- This half shell joins a trolley's handle tube to the hinge at the top of the spine and houses the latch that locks it. A right half closes it on the middle plane.
- Datum: hinge axis; distances along the handle, then above the axis.
- Handle tube: 28.6 mm, from 22 mm onward, 28 mm above. Crossed by 5 mm sleeve nuts at 62 and 138 mm.
- Hinge: 8 mm screw; a mating tongue takes 9.75 mm each side of the middle, and a strut's saddle runs 22.57 mm out.
- Latch lever: 10 mm wide, turning on a 5 x 24 mm pin at 6 and 52 mm. Its thumb pad, 32 x 22 mm, is centred at 40 mm and pressed from above. A 7 mm spring stands at 36 mm between lever and tube.
- A cable enters the tube from below at 112 mm, through a 10 mm hole.
- Load: 52 N m when the nose is lifted, 1.03 kN at the latch pin.
- Rain and sun; 5,000 a year.

The latch pin sets the strength. Half of 1.03 kN falls on this shell, over 6.7 mm of a 5 mm pin: 515 / 33.5 = 15 MPa. Glass-filled nylon bears that, and moulding forms all the seats in one pull.

The shell surrounds the tube from 22 to 160 mm, but touches it only at the 2 mm ribs at 36, 62 and 138 mm, at the 13.5 mm bosses round the two cross fastenings and at the 3 mm end wall. Even if only the rib at 62 mm and the end wall, 96.5 mm apart, take the 52 N m, each bears 0.54 kN, half of it in this shell: 270 / (2 x 14.3) = 9 MPa, which the nylon bears. The bore is 0.2 mm wider than the tube and doesn't clamp it, so the two cross fastenings not only keep the halves shut but alone stop the tube from sliding out or turning.

The cheek runs from 10 to 22.5 mm off the middle, which leaves the tongue 0.25 mm and the strut's saddle just under 0.1 mm.

Above the tube, half of a 36 x 23.6 mm window lets the thumb pad sink in with about 1 to 2 mm round it. An 8 mm notch in the rib at 36 mm keeps the spring from slipping sideways off the tube; along the tube only the lever's peg holds it, at its upper end. The wall is 2.6 mm with 2 mm ribs, and a 10 mm passage below meets the tube's cable hole.

The part in FreeCAD (millimetres):

```python
"""Sleeve shell left."""

import math
import FreeCAD as App
import Part
from FreeCAD import Vector

DRAFT = 1
FINE_DRAFT = 0.6
HANDLE_OFFSET = 28  # handle tube above the hinge axis
PIVOT_D = 8
HANDLE_TUBE = (22, 335)
HANDLE_CABLE_S = 112
SLEEVE_HOLE = 5.2
CABLE_HOLE = 10
SHELL_WALL, BOLT_SEAT, BORE_D = 2.6, 17, 28.8
HEAD_ROWS = [(-112, 20, 48, 19), (-98, 17, 54, 19.5), (-80, 14, 63, 20), (-58, 9, 74, 20.5), (-40, 5, 74, 20.5), (-20, 3, 70, 20.5),
             (10, 4, 64, 20.5), (45, 6, 59, 20.5), (100, 8, 52, 20), (164, 10, 46, 18.5)]
SLEEVE_END = 160
HEAD_SPLIT = 110
HEAD_R = 13
SLEEVE_BOLTS = (62, 138)
CHEEK_GAP = 10
HEAD_W = 22.5
HANDLE_LATCH = App.Placement(Vector(6, 52, 0), App.Rotation(Vector(0, 0, 1), 180))
LATCH_SPRING_X = -30
BUTTON_X = -34
BUTTON_L = 32
BUTTON_W = 22
LATCH_W = 10
LATCH_SLOT = LATCH_W / 2 + 0.3
LATCH_PIN_D = 5
LATCH_TOP = 8.7
LATCH_SPRING = dict(outer=7)


def polar(r, angle):
    return r * math.cos(math.radians(angle)), r * math.sin(math.radians(angle))


def spot(place, x=0, y=0, z=0):
    return place.multVec(Vector(x, y, z))


def outline(points, z):
    """A closed polygon at height z."""
    return Part.makePolygon([Vector(x, y, z) for x, y in [*points, points[0]]])


def post(x, y, z0, z1, d, draft=0):
    """A boss or hole along Z, d across at z0; draft widens it toward z1. Its seam is on the -Y side."""
    height = abs(z1 - z0)
    r = d / 2 + height * math.tan(math.radians(draft))
    low, high = (d / 2, r) if z1 > z0 else (r, d / 2)
    shape = Part.makeCone(low, high, height) if draft else Part.makeCylinder(d / 2, height)
    shape.Placement = App.Placement(Vector(x, y, min(z0, z1)), App.Rotation(Vector(0, 0, 1), -90))
    return shape


def block(x, y, w, l, height, draft):
    """A block centred on x, y, w by l at z = 0, that narrows upward; a negative draft widens it."""
    lean = height * math.tan(math.radians(draft))
    shape = Part.makeWedge(-w / 2, 0, -l / 2, -l / 2 + lean, -w / 2 + lean,
                           w / 2, height, l / 2, l / 2 - lean, w / 2 - lean)
    shape.Placement = App.Placement(Vector(x, y, 0), App.Rotation(Vector(1, 0, 0), 90))
    return shape


def knob(r0, r1, z0, z1, fillet):
    """A cone on the hinge axis with a rounded top edge."""
    cone = Part.makeCone(r0, r1, z1 - z0, Vector(0, 0, z0))
    return cone.makeFillet(fillet, [e for e in cone.Edges if e.CenterOfMass.z > z1 - 0.1])


def eased(rows, count):
    """Rows at even steps, on curves through the given ones that never overshoot."""
    rates = [[(v - u) / (b[0] - a[0]) for u, v in zip(a, b)] for a, b in zip(rows, rows[1:])]
    slopes = [rates[0], *([2 * p * q / (p + q) if p * q > 0 else 0 for p, q in zip(a, b)] for a, b in zip(rates, rates[1:])), rates[-1]]
    out = []
    for i in range(count):
        x = rows[0][0] + (rows[-1][0] - rows[0][0]) * i / (count - 1)
        k = max(j for j in range(len(rows) - 1) if rows[j][0] <= x)
        h = rows[k + 1][0] - rows[k][0]
        t = (x - rows[k][0]) / h
        out.append([(1 + 2 * t) * (1 - t) ** 2 * a + t * (1 - t) ** 2 * h * p + t * t * (3 - 2 * t) * b + t * t * (t - 1) * h * q
                    for a, b, p, q in zip(rows[k], rows[k + 1], slopes[k], slopes[k + 1])])
    return out


def arch(x, y0, y1, height, full):
    """One section of a half shell; it starts 1 below the parting and leans in from there. full: 0.55 is round, 0.8 nearly square."""
    y, half = (y0 + y1) / 2, (y1 - y0) / 2

    def at(u, v):
        return Vector(x, y + u * half, v * (height + 1) - 1)

    curve = Part.BSplineCurve()
    poles = [at(1, 0), at(0.98, full), at(full, 1), at(-full, 1), at(-0.98, full), at(-1, 0)]
    curve.buildFromPolesMultsKnots(poles, [4, 2, 4], [0, 1, 2], False, 3)
    return Part.Wire([curve.toShape(), Part.LineSegment(at(-1, 0), at(1, 0)).toShape()])


def half_body(rows, wall=0, full=0.66, count=14):
    """Lofts a half shell's outside through rows (x, y0, y1, height), or with wall its inside."""
    rows = eased(rows, count)
    near = [(rows[max(k - 1, 0)], rows[min(k + 1, count - 1)]) for k in range(count)]
    walls = [[wall * math.hypot(1, (b[i] - a[i]) / (b[0] - a[0])) for i in (1, 2, 3)] for a, b in near]
    sections = [arch(r[0], r[1] + w[0], r[2] - w[1], r[3] - w[2], full) for r, w in zip(rows, walls)]
    return Part.makeLoft(sections, True, False, False, 8)


def inset(points, by):
    """The polygon with each side moved inward."""
    way = math.copysign(1, sum(a[0] * b[1] - a[1] * b[0] for a, b in zip(points, [*points[1:], points[0]])))
    out = []
    for a, p, b in zip([points[-1], *points], points, [*points[1:], points[0]]):
        u = Vector(p[0] - a[0], p[1] - a[1], 0).normalize()
        v = Vector(b[0] - p[0], b[1] - p[1], 0).normalize()
        shift = way * by / (1 + u.dot(v))
        out.append((p[0] - (u.y + v.y) * shift, p[1] + (u.x + v.x) * shift))
    return out


def tapered(points, z0, z1, draft=DRAFT):
    """A prism over the polygon at z0 that narrows toward z1."""
    top = inset(points, abs(z1 - z0) * math.tan(math.radians(draft)))
    return Part.makeLoft([outline(points, z0), outline(top, z1)], True, True)


def split_line(angle):
    return [polar(-30, angle), polar(100, angle)]


def make_sleeve_shell_right():
    keep = [*split_line(HEAD_SPLIT), (SLEEVE_END, 94), (SLEEVE_END, -28)]
    foot = [(2, -7), (36, 11), (36, 28), (-9, 28), (0, 2)]
    radius, low, high = HEAD_R, CHEEK_GAP, HEAD_W
    wall = 3
    pin = spot(HANDLE_LATCH)
    spring = spot(HANDLE_LATCH, LATCH_SPRING_X)

    # the hollow
    room = half_body(HEAD_ROWS, SHELL_WALL)
    room = room.common(tapered(inset(keep, wall), 0, 25, FINE_DRAFT))
    room = room.fuse(tapered(inset(foot, wall), 0, high - wall)).removeSplitter()
    room = room.cut(post(0, 0, 0, 25, 2 * (radius + 2.2), FINE_DRAFT))
    ring = knob(radius - 2, radius - 2.2, low - 1, high - wall, 1)
    ring = ring.cut(Part.makeCone(6.4, 6.6, high - wall - low + 1, Vector(0, 0, low - 1)))
    room = room.fuse(ring)
    for s in (*SLEEVE_BOLTS, spring.x):
        room = room.cut(block(s, HANDLE_OFFSET, 2, 100, 25, -FINE_DRAFT))
    for s in SLEEVE_BOLTS:
        room = room.cut(post(s, HANDLE_OFFSET, 0, 25, 13.5, DRAFT))
    boss = post(pin.x, pin.y, LATCH_SLOT, 25, 11.5, FINE_DRAFT)
    boss = boss.cut(post(pin.x, pin.y, LATCH_SLOT, 25, 4.4, -FINE_DRAFT))
    room = room.cut(boss)

    # the housing, open on z = 0
    shell = half_body(HEAD_ROWS)
    shell = shell.common(tapered(keep, 0, 25, FINE_DRAFT))
    shell = shell.fuse(tapered(foot, 0, high - 0.2)).removeSplitter()
    shell = shell.fuse(knob(radius, radius - 0.2, low, high, 3))
    shell = shell.cut(post(0, 0, low, -1, 2 * radius + 0.8, DRAFT)).removeSplitter()
    shell = shell.cut(room)

    # tube bore
    start, end = HANDLE_TUBE[0] - 0.5, 170
    shell = shell.cut(Part.makeCylinder(BORE_D / 2, end - start, Vector(end, HANDLE_OFFSET, 0), Vector(-1, 0, 0)))

    # latch slot, button window and latch spring
    middle = spot(HANDLE_LATCH, 16, LATCH_TOP - 19.7)
    shell = shell.cut(block(middle.x, middle.y, 74, 39.4, LATCH_SLOT, 2))
    r = (BUTTON_W + 1.6) / 2
    x0, x1 = BUTTON_X - (BUTTON_L + 4) / 2 + r, BUTTON_X + (BUTTON_L + 4) / 2 - r
    y = 5.8
    window = Part.Wire([
        Part.LineSegment(Vector(x0, y, r), Vector(x1, y, r)).toShape(),
        Part.Arc(Vector(x1, y, r), Vector(x1 + r, y, 0), Vector(x1, y, -r)).toShape(),
        Part.LineSegment(Vector(x1, y, -r), Vector(x0, y, -r)).toShape(),
        Part.Arc(Vector(x0, y, -r), Vector(x0 - r, y, 0), Vector(x0, y, r)).toShape(),
    ])
    window = Part.Face(window).extrude(Vector(0, -25, 0))
    shell = shell.cut(window.transformed(HANDLE_LATCH.toMatrix()))
    shell = shell.cut(Part.makeCylinder((LATCH_SPRING["outer"] + 1) / 2, 12, spring, Vector(0, -1, 0)))

    # latch pin, pivot and bolts
    shell = shell.cut(post(pin.x, pin.y, 12.2, 0, LATCH_PIN_D, FINE_DRAFT))
    shell = shell.cut(post(0, 0, low, 25, PIVOT_D + 0.1, FINE_DRAFT))
    for s in SLEEVE_BOLTS:
        shell = shell.cut(post(s, HANDLE_OFFSET, BOLT_SEAT, 26, 9.6, 3))
        shell = shell.cut(post(s, HANDLE_OFFSET, 10, 26, SLEEVE_HOLE))

    # cable hole
    shell = shell.cut(Part.makeCylinder(CABLE_HOLE / 2, HANDLE_OFFSET, Vector(HANDLE_CABLE_S, HANDLE_OFFSET, 0), Vector(0, -1, 0)))
    return shell.removeSplitter()


shell = make_sleeve_shell_right()

result = shell.mirror(Vector(0, 0, 0), Vector(0, 0, 1))
Part.show(result)
```
